Please design the shaft that takes a belt drive across a robot's wrist joint to a pair of mitre gears. All positions run along the shaft from the point where the gear axes cross.

The gear has a 27 bore with one flat, 0.65 deep. It sits from 24 to 30.5 with a 0.5 shim behind it, and an M25 × 0.75 ring nut, 3.5 thick, holds it from the front. Keep the shaft beyond 18. Two bearings, 8 × 16 × 5, sit at 33 to 38 and 70.5 to 75.5 in a fixed tube that starts at 33; a loose spacer separates their inner rings. Then come a 2 mm spacer, a 1 mm rim, a belt pulley from 78.5 to 85.5 and another 1 mm rim. The pulley has an 8 bore and a 2 mm keyway.

Peak torque is 0.96 N·m, speed about 4,000 rpm. The gear end runs in grease. 1,500 a year.

Everything here is round about one axis, and gear, bearings and pulley must run true to each other, so I turn the shaft from C45 bar.

The gear end is a 26.96 mm seat against a 29 mm collar at 31. The flat lies 12.8 from the axis, outside the thread's 12.5 radius, so it drives the gear and leaves the thread whole. Behind the collar a step 10.4 across and 0.6 high touches only the bearing's inner ring and keeps the collar off the fixed tube.

The rest is one 7.98 mm journal, on which bearings, spacers, rims and pulley slide from the far end. It stops at 86.2, 0.3 short of the last rim, so a washer and an M3 screw in its end clamp the whole row against the step.

The weakest section lies under the 1.2 mm keyseat, where the M3 hole also runs. Taken as a 6.8 mm tube with a 3 mm bore, it sees about 16 MPa in torsion, which is low for this steel.

The part in OpenSCAD (millimetres):

```openscad
// Cross shaft.

$fn = 96;

LEAD_IN = 0.5;
WRIST_FACE = -57.5;
STUB_D = 8;
KEY_W = 2;
KEY_SEAT = 1.2;
RIM_T = 1;
FLAT = 0.7;
FIT = 0.04;
GEAR_FRONT = 24;
GEAR_SHOULDER = 31;
GEAR_NUT = [32, 3.5];
GEAR_THREAD = [25, 0.75];
TUBE_FLANGE = [62, 3];
SPACER_D = 10.4;
THREAD_PITCH = 0.5;  // M3

// The reducer of J5
REDUCER_H = 22;
REDUCER_SHAFT = 27;
REDUCER_BELT_Z = (10 + 18) / 2;

// Distances along J5, from the wrist's centre
PULLEY_W = 7;
SEAT = -(WRIST_FACE + 21.5);
CROSS_PULLEY = SEAT + REDUCER_H + REDUCER_BELT_Z + 10 - PULLEY_W / 2;
TUBE_START = SEAT - TUBE_FLANGE[1];
STUB_END = CROSS_PULLEY + PULLEY_W + RIM_T - 0.3;

key_length = PULLEY_W - 1;
stub_thread = [3, 7];  // diameter and depth
eps = 0.5;

GEAR_SEAT_R = (REDUCER_SHAFT - FIT) / 2;
GEAR_TIP = GEAR_FRONT - GEAR_NUT[1];
GEAR_SEAT = [
    [GEAR_THREAD[0] / 2 - LEAD_IN, GEAR_TIP],
    [GEAR_THREAD[0] / 2, GEAR_TIP + LEAD_IN],
    [GEAR_THREAD[0] / 2, GEAR_FRONT + 2],
    [GEAR_SEAT_R - 0.3, GEAR_FRONT + 2],
    [GEAR_SEAT_R, GEAR_FRONT + 2.3],
    [GEAR_SEAT_R, GEAR_SHOULDER],
    [REDUCER_SHAFT / 2 + 1, GEAR_SHOULDER]
];
CROSS_SHAFT_SECTION = concat(
    [[0, GEAR_TIP]],
    GEAR_SEAT,
    [
        [REDUCER_SHAFT / 2 + 1, TUBE_START - 0.6],
        [SPACER_D / 2, TUBE_START - 0.6],
        [SPACER_D / 2, TUBE_START],
        [STUB_D / 2 - 0.01, TUBE_START],
        [STUB_D / 2 - 0.01, STUB_END - 0.3],
        [STUB_D / 2 - 0.31, STUB_END],
        [0, STUB_END]
    ]
);

module keyseat() {
    translate([STUB_D / 2 - KEY_SEAT, 0, CROSS_PULLEY + PULLEY_W / 2])
        rotate([90, 0, 90])
            linear_extrude(KEY_W)
                hull()
                    for (side = [-1, 1])
                        translate([0, side * (key_length - KEY_W) / 2])
                            circle(d = KEY_W);
}

module flat(d, start, end) {
    translate([d / 2 - FLAT, -d, start])
        cube([d / 2 + FLAT, 2 * d, end - start]);
}

// A tapped hole down from z = 0, with its drilled hole below the thread
module tapped(d, depth) {
    drill_depth = depth + 1.6 * THREAD_PITCH;
    translate([0, 0, -depth])
        cylinder(d = d, h = depth + eps);
    translate([0, 0, -drill_depth])
        cylinder(d = d - THREAD_PITCH, h = drill_depth);
}

module cross_shaft() {
    difference() {
        rotate_extrude()
            polygon(CROSS_SHAFT_SECTION);
        flat(REDUCER_SHAFT, 0, GEAR_SHOULDER);
        keyseat();
        translate([0, 0, STUB_END])
            tapped(stub_thread[0], stub_thread[1]);
    }
}

cross_shaft();
```
